The stem pushes a metering needle down, carries the moving end of a bellows and must not turn. Heights are from its lower end, valve shut; it rises 4.13 mm.

- Needle: shank 3.03 mm across, 6 mm long, enters from below and stays fixed.
- Body bore: 8.5 mm, up to 4.6 mm.
- Bellows: 316L, 8.4 mm bore, 12.7 mm outside, from 6.06 to 41.66 mm. Its upper end needs a leak-tight metal joint. Under inside pressure it bows unless something guides it.
- Turning cup above: 6.1 mm bore, mouth at 43.26 mm. Two 2 mm pins cross it at 45.76 mm, 3.0 mm either side of the axis. They must run clear, and lift the stem only if it sticks.
- Ball: 6 mm, centre at 50.31 mm, pressing down with 560 N.

Gas at 48 bar or vacuum fills the bellows; trapped pockets aren't allowed. Make 3,000 a year.

Gas contact and the bellows weld lead to 316, turned from bar.

The long part is 8.2 mm across, so it guides the bellows with 0.1 mm to spare all round and passes the body's bore. The flange has a lip 12.7 mm across and 0.5 mm thick, thin enough to melt together with the bellows' end. A smaller step behind it makes up 1.2 mm and stays 0.4 mm below the cup.

The 6 mm head has a 118° cone for the ball. Round it runs a groove of 1.25 mm radius, 0.25 mm clear of the pins. The neck left there is 3.5 mm across and carries 560/9.6 = 58 MPa.

The needle's socket is 3.0 mm, which gives a 0.03 mm press fit. It is drilled 8.5 mm deep, past the shank, and a 1 mm cross hole at 7 mm vents the pocket.

The part in build123d (millimetres):

```python
"""Stem."""

from math import radians, tan
from build123d import *

EDGE = 0.3
POINT = 118  # drill points, and the cone that seats the ball
SLOPE = tan(radians(90 - POINT / 2))
NECK_Z = 29.6
RECESS = 0.4
SEAT_Z = 9.7
GASKET_T = 0.8
CRUSH = 0.02  # the body's gasket, which sets the bellows' height, yields so far on each face
SLEEVE_L = 7.5
LIP_T, LIP_ROOT_D = 0.5, 11.7  # thin rims that melt together with the bellows' end cuffs
BELLOWS_D = 12.7
BELLOWS_BORE = 8.4
BELLOWS_SHUT = 35.6
STEM_D, STEM_FLANGE_T = BELLOWS_BORE - 0.2, 1.2  # the stem keeps the bellows straight under pressure
HEAD_D, HEAD_L, HEAD_SEAT_D, GROOVE_DOWN, GROOVE_R = 6, 5.3, 4.5, 2.4, 1.25  # loose on the pins, so that the cup turns freely
SHANK_D = 3
SHANK_L = 6
SHANK_HOLE = 8.5
VENT_D = 1
LAND_L = 4
LAND_GAP = 3.2
HANDLE_D = 25.9
GASKET_Z = NECK_Z - RECESS  # the floor of its recess
RING_Z = GASKET_Z + GASKET_T - 2 * CRUSH
BELLOWS_Z = RING_Z - SLEEVE_L + LIP_T
STEM_Z = SEAT_Z + LAND_GAP + LAND_L
STEM_FLANGE = BELLOWS_Z + BELLOWS_SHUT - STEM_Z
STEM_L = STEM_FLANGE + STEM_FLANGE_T + HEAD_L
STEM_BELOW = [(STEM_D / 2 - EDGE, 0), (STEM_D / 2, EDGE), (STEM_D / 2, STEM_FLANGE), (BELLOWS_D / 2, STEM_FLANGE),
              (BELLOWS_D / 2, STEM_FLANGE + LIP_T)]
STEM_HEAD = [(HEAD_D / 2 - EDGE, STEM_L), (HEAD_D / 2, STEM_L - EDGE), (HEAD_D / 2, STEM_L - HEAD_L),
             (LIP_ROOT_D / 2, STEM_L - HEAD_L), (LIP_ROOT_D / 2, STEM_FLANGE + LIP_T)]
UP = (Align.CENTER, Align.CENTER, Align.MIN)


def turned(outline, plane=Plane.XZ, mode=Mode.ADD):
    """Revolves an outline, closed to the axis at both ends, about the plane's upright axis."""
    ends = [(0, z) for r, z in (outline[-1], outline[0]) if r]
    with BuildSketch(plane) as section:
        Polygon(*outline, *ends, align=None)
    revolve(section.sketch, Axis(plane.origin, plane.y_dir), mode=mode)


def drilled(d, mouth, apex):
    """The outline of a hole that ends in the drill's point."""
    return [(d / 2, mouth), (d / 2, apex + d / 2 * SLOPE * (1 if mouth > apex else -1)), (0, apex)]


def radial(radius, z, turn=0):
    """A place on a cylinder, so many degrees from the front, with its own z pointing outward."""
    return Rot(0, 0, turn) * Pos(0, -radius, z) * Rot(90, 0, 0)


def cross_hole(d, z, turn=0):
    with Locations(radial(0, z, turn)):
        Cylinder(d / 2, HANDLE_D, align=UP, mode=Mode.SUBTRACT)


with BuildPart() as stem:
    turned(STEM_BELOW + STEM_HEAD[::-1])
    turned([(HEAD_SEAT_D / 2, STEM_L), (0, STEM_L - HEAD_SEAT_D / 2 * SLOPE)], mode=Mode.SUBTRACT)
    with Locations((0, 0, STEM_L - GROOVE_DOWN)):
        Torus(HEAD_D / 2, GROOVE_R, mode=Mode.SUBTRACT)
    turned(drilled(SHANK_D, 0, SHANK_HOLE), mode=Mode.SUBTRACT)
    cross_hole(VENT_D, SHANK_L + VENT_D)  # vents the needle's socket

result = stem.part
```
